The bow of a small ornamental padlock, pivoted at one end and latched at the other. Datum: pivot axis; x right, y up along the legs, in mm. The pivot is a fixed post 2.8 across, in a pocket 2.8 deep. The free end enters a mouth from x -17.4 to -13.0; the pocket's floor under it is at y -5.6. A pawl comes from the right: its nose spans y -3.0 to -0.5, reaches x -15.2 and must hold the free end by 1 mm. The bow swings open 65 degrees. The lock's body rises to y 4.8. Two wire eyes, bore 3.6, hang on the bow; together they take 7 along it and 3.1 below its centreline. Someone may pull the lock down with 50 N. It is seen and handled. 20,000 a year.

A bow with a hub and a notch needs several steps in wire but one shot in die-cast zinc. It is parted on its middle plane; hub hole and notch both run along the pull, so there is no undercut. Brass plating gives the finish.

The bar is 2.4 thick, which threads the 3.6 bores. The legs stand 15.4 apart, and the crown's centreline is at y 15.7, leaving 7.8 between the eyes and the body. If the free leg can shift sideways, 50 N bends the crown with 25 x 7.7 = 193 N mm, or 142 MPa, against a yield of about 220.

The hub is 5.2 across and 2.5 thick, with a 3.0 hole for the post. The toe ends at y -5.3, 0.3 above the floor, so it can be pressed past the catch. Its notch is 3.3 high and 1.1 deep: the nose enters 1.0 with play all round. The toe's edge is rounded 0.3 to slide over the pawl.

The part in FreeCAD (millimetres):

```python
"""Shackle. Here the pivot axis, the brief's datum, stands at x 7.7, y 11.5."""

import FreeCAD as App
import Part
from FreeCAD import Vector

SHACKLE_D = 2.4
SHACKLE_R = 7.7
SHACKLE_Y = 19.5
PIVOT, PIVOT_D, TOE_Y, TOE_R = (SHACKLE_R, 11.5), 5.2, 6.2, 0.3
TOE_ROOM = 0.3
POST_D = 2.8
POST_PLAY = 0.2
PAWL_BITE = 1
PLAY = 0.1
PAWL_CATCH = 8.5
PAWL_TOP = 11
NOSE_X = -SHACKLE_R + SHACKLE_D / 2 - PAWL_BITE

X, Y, Z = Vector(1, 0, 0), Vector(0, 1, 0), Vector(0, 0, 1)

# bow
section = Part.Face(
    Part.Wire(Part.Circle(Vector(SHACKLE_R, SHACKLE_Y, 0), Y, SHACKLE_D / 2).toShape())
)
bow = section.revolve(Vector(0, SHACKLE_Y, 0), Z, 180)

# legs
heel_leg = Part.makeCylinder(
    SHACKLE_D / 2, SHACKLE_Y - PIVOT[1], Vector(*PIVOT, 0), Y
)
toe_leg = Part.makeCylinder(
    SHACKLE_D / 2, SHACKLE_Y - TOE_Y, Vector(-SHACKLE_R, TOE_Y, 0), Y
)
toe_edge = min(toe_leg.Edges, key=lambda e: e.CenterOfMass.y)
toe_leg = toe_leg.makeFillet(TOE_R, [toe_edge])

# heel
heel_t = SHACKLE_D + PLAY
heel = Part.makeCylinder(PIVOT_D / 2, heel_t, Vector(*PIVOT, -heel_t / 2))
post_hole = Part.makeCylinder(
    (POST_D + POST_PLAY) / 2, 2 * SHACKLE_D, Vector(*PIVOT, -SHACKLE_D)
)
part = bow.multiFuse([heel_leg, toe_leg, heel]).cut(post_hole)

# notch
x0, y0 = NOSE_X - PLAY, PAWL_CATCH - 2 * PLAY
notch = Part.makeBox(
    -x0,
    PAWL_TOP + 2 * TOE_ROOM - y0,
    2 * SHACKLE_D,
    Vector(x0, y0, -SHACKLE_D),
)

result = part.cut(notch).removeSplitter()
Part.show(result)
```
